At the end of a crane's boom, a nose carries the camera head and is held level by a rod. This is its right-hand side member; twelve a year, indoors. From the nose pivot: its inner face is 9 mm from the middle, and an arm cheek passes at 25.5 mm. A bearing of 35 x 10 mm enters from outside, and a spacer's spigot, 29.2 mm across and 1.5 mm long, from inside. The rod's pin sits 52 mm above the pivot, in a bush of 12 mm diameter pressed from inside. A plate whose top is 15 mm above the pivot starts 105 mm forward; from 235 mm on, a second plate raises that to 25 mm. M5 screws come up at 120, 165, 210, 250 and 282 mm. The boom tube's end, 66 mm behind the pivot, leans over by up to 35° toward the pin. The pair of members carries 42 N m and 1.4 kN at the pin.

Bearing and rod pin set the levelling geometry, so both bores are milled in one set-up, in 12 mm 6061 plate.

The bearing's seat is 10 mm deep from outside. A 2 mm web with a 30 mm bore remains behind it and takes the spacer's spigot. Round the pivot the outline has a 30 mm radius, which leaves 12.5 mm of wall outside the bearing. Round the pin it is 32 mm, about a point 51 mm up. With the boom fully down, that corner clears the plane of the leaning tube end by nearly 5 mm.

Forward, the member tapers and rests on both plates, with a step in its lower edge where the second begins. Three threads are 15 mm deep; the front two are 10 mm, since less height remains there.

Half of 42 N m on a section about 55 mm high and 12 mm thick gives under 4 MPa. The thickness comes from the bearing and the edge threads, and leaves 4.5 mm to the arm cheek.

The part in OpenSCAD (millimetres):

```openscad
// Right rib: its inner face on x = 0, the nose pivot at y = 0, z = 0; forward is -y.

$fn = 96;

LEVEL_ARM = 52;  // short side of the levelling parallelogram
NOSE_Z = 3;
NOSE_T = 12;
PAN_PLATE_T = 10;
PAN_PLATE_TO = -235;
PAN_PLATE_Z = NOSE_Z + NOSE_T;
RIB_T = 12;
RIB_FRONT = -315;
RIB_SCREWS = [-210, -165, -120];
LAP_SCREWS = [-282, -250];
AXLE_BEARING_D = 35;
AXLE_BEARING_W = 10;
EYE_BUSH_D = 12;
AXLE_SHOULDER = 30;
PITCH = 0.8;  // M5
LEAD_IN = 0.5;
EPS = 0.1;

lap = PAN_PLATE_Z + PAN_PLATE_T;

// Direction of the outward normal on the taut line from circle a to circle b.
function normal_angle(a, b) =
    atan2(b[1] - a[1], b[0] - a[0])
    - acos((a[2] - b[2]) / norm([b[0] - a[0], b[1] - a[1]]));

// Points on circle c, from angle start through the signed angle sweep.
function arc(c, start, sweep) =
    let (n = c[2] == 0 ? 0 : max(1, ceil(abs(sweep) / 360 * $fn)))
    [for (i = [0:n])
        let (a = start + (n == 0 ? 0 : sweep * i / n))
        [c[0] + c[2] * cos(a), c[1] + c[2] * sin(a)]];

// The face inside a taut line round circles [x, y, r], counter-clockwise; r = 0 is a corner, r < 0 a hollow.
module around(circles) {
    n = len(circles);
    normals = [for (i = [0:n - 1]) normal_angle(circles[i], circles[(i + 1) % n])];
    polygon([
        for (i = [0:n - 1])
            let (start = normals[(i + n - 1) % n],
                 sweep = (normals[i] - start + 540) % 360 - 180)
            each arc(circles[i], start, sweep)
    ]);
}

// Places on a level face that looks down.
module at_height(z, points) {
    for (p = points)
        translate([p[0], p[1], z]) rotate([180, 0, 0]) children();
}

// Places [y, z] on a face that looks along +x, or -x.
module on_side(x, points, way = 1) {
    for (p = points)
        translate([x, p[0], p[1]]) rotate([0, 90 * way, 0]) children();
}

// Cutter for a round hole, through steps [diameter, depth].
module sink(steps) {
    last = steps[len(steps) - 1];
    rotate_extrude()
        polygon([
            [0, EPS],
            [steps[0][0] / 2, EPS],
            for (s = steps) [s[0] / 2, -s[1]],
            if (last[0] > 0) [0, -last[1]]
        ]);
}

// A bore that fits, with a lead-in.
module seat(d, depth) {
    sink([[d + 2 * LEAD_IN, 0], [d, LEAD_IN], [d, depth]]);
}

// For an outer ring: N7, or M7 for a thin one; the bore inside its shoulder goes on to depth.
module bearing_seat(d, width, shoulder, depth) {
    fit = d - (d > 30 ? 0.02 : 0.01);
    sink([[fit + 2 * LEAD_IN, 0], [fit, LEAD_IN], [fit, width], [shoulder, width], [shoulder, depth]]);
}

// A blind thread, drilled three pitches deeper.
module tapped(size, depth, pitch = PITCH) {
    core = round((size - pitch) * 10) / 10;
    floor_z = depth + 3 * pitch;
    sink([[size, depth], [core, depth], [core, floor_z], [0, floor_z + 0.3 * core]]);
}

difference() {
    rotate([90, 0, 90])
        linear_extrude(RIB_T)
            around([
                [RIB_FRONT, lap, 0],
                [PAN_PLATE_TO + 1, lap - 6.5, -6.5],
                [PAN_PLATE_TO + 13, PAN_PLATE_Z, 0],
                [-78, PAN_PLATE_Z - 10, -10],
                [0, 0, 30],
                [0, LEVEL_ARM - 1, 32],
                [-250, 33, 20],
                [RIB_FRONT, lap + 6, 0]
            ]);

    on_side(RIB_T, [[0, 0]])
        bearing_seat(AXLE_BEARING_D, AXLE_BEARING_W, AXLE_SHOULDER, RIB_T + EPS);
    on_side(0, [[0, LEVEL_ARM]], -1)
        seat(EYE_BUSH_D, RIB_T + EPS);
    at_height(PAN_PLATE_Z, [for (y = RIB_SCREWS) [RIB_T / 2, y]])
        tapped(5, 15);
    at_height(lap, [for (y = LAP_SCREWS) [RIB_T / 2, y]])
        tapped(5, 10);
}
```
